We need the lengthwise beam of a 500 kg indoor cart's underframe, one left and one right, 400 a year. Measure y rearward from the front pipe's axis.

- Above: five 28 mm cross pipes at y 0, 255, 565, 875 and 1,176, undersides 256 mm above the floor. An M6 screw comes down through each on the beam's centre line.
- Below: caster pads at y 105 and 1,060, top faces at 196 mm. A tail weight hangs from two M6 screws at y 1,142 and 1,168.
- Inner side: welded cross members at y 105, 535 and 1,060.
- Outer side, one beam only: a sensor bracket on two M6 screws at y 685 and 715, 30 mm below the top.

Each beam takes half the cargo, 1,765 N, spread between the casters.  Stay between y −10, where the notch for the beam in the apron's top flange begins, and 1,200. The halls are dry.

Pipes and pads leave 60 mm of height, so I take a 60 × 30 × 3 mm S235 box tube, standing tall and sawn to 1,200 mm. It welds readily to the cross members.

The cargo bends it with 1,765 N × 955 mm ÷ 8 = 211 N m. At a section weakened by a top hole that is about 35 MPa, and the sag is about 0.4 mm.

All fixings are M6 blind rivet nuts in 9 mm holes, since nobody can hold a nut inside. Each hole goes through one wall only, leaving the opposite wall whole. There are five on top, two underneath and two in one side. They are drilled after welding, so that weld shrinkage doesn't shift the pattern.

The same piece serves left and right; on the beam without the sensor the two side holes face inward and stay empty. The front end stands 9 mm ahead of the first pipe's axis, which leaves 4.5 mm of metal beyond that hole.

CAD program (build123d, mm):

```python
"""Side member.

Origin in the middle of the front end, 9 mm ahead of the front pipe's axis. z runs rearward (the brief's y plus 9) and y up; the sensor's holes are in the -x face.
"""

from build123d import *

LEFT = (-1, 0, 0)
REAR = (0, 1, 0)
FRONT = (0, -1, 0)
UP = (0, 0, 1)
BOTH = (1, -1)
HANGING = (Align.CENTER, Align.CENTER, Align.MAX)
RIVET_NUT = {5: (7, 10), 6: (9, 12)}  # hole, length as set
HOOP_Y = 255
END_Y = 1176
CROSS_Y = (HOOP_Y, 565, 875)
TUBE_W = 30
TUBE_H = 60
SIDE_WALL = 3
MEMBER_FRONT = -9
MEMBER_LENGTH = 1200
TAIL_Y = 1155
TAIL_PITCH = 26
MARKER_Y = 700
MARKER_PITCH = 30


def at(origin, z=UP, x=None):
    """A place with its z axis, and its x axis if that matters."""
    return Location(Plane(origin, x_dir=x, z_dir=z))


def drill(d, depth, *places):
    """Holes from each place down its z axis."""
    with Locations(*places):
        Cylinder(d / 2, depth, align=HANGING, mode=Mode.SUBTRACT)


def rounded(plane, width, height, radius, *centres):
    with BuildSketch(plane) as sketch:
        with Locations(*(centres or [(0, 0)])):
            RectangleRounded(width, height, radius)
    return sketch.sketch


def box_tube(wall, length):
    """Along z, the tall side along y."""
    with BuildPart() as tube:
        extrude(rounded(Plane.XY, TUBE_W, TUBE_H, 1.5 * wall), length)
        extrude(rounded(Plane.XY, TUBE_W - 2 * wall, TUBE_H - 2 * wall, 0.5 * wall), length, mode=Mode.SUBTRACT)
    return tube.part


MEMBER_HOLES = [at((0, TUBE_H / 2, y - MEMBER_FRONT), REAR) for y in (0, *CROSS_Y, END_Y)]
MEMBER_HOLES += [at((-TUBE_W / 2, 0, MARKER_Y + s * MARKER_PITCH / 2 - MEMBER_FRONT), LEFT) for s in BOTH]
MEMBER_HOLES += [at((0, -TUBE_H / 2, TAIL_Y + s * TAIL_PITCH / 2 - MEMBER_FRONT), FRONT) for s in BOTH]

with BuildPart() as member:
    add(box_tube(SIDE_WALL, MEMBER_LENGTH))
    drill(RIVET_NUT[6][0], SIDE_WALL, *MEMBER_HOLES)

result = member.part
```
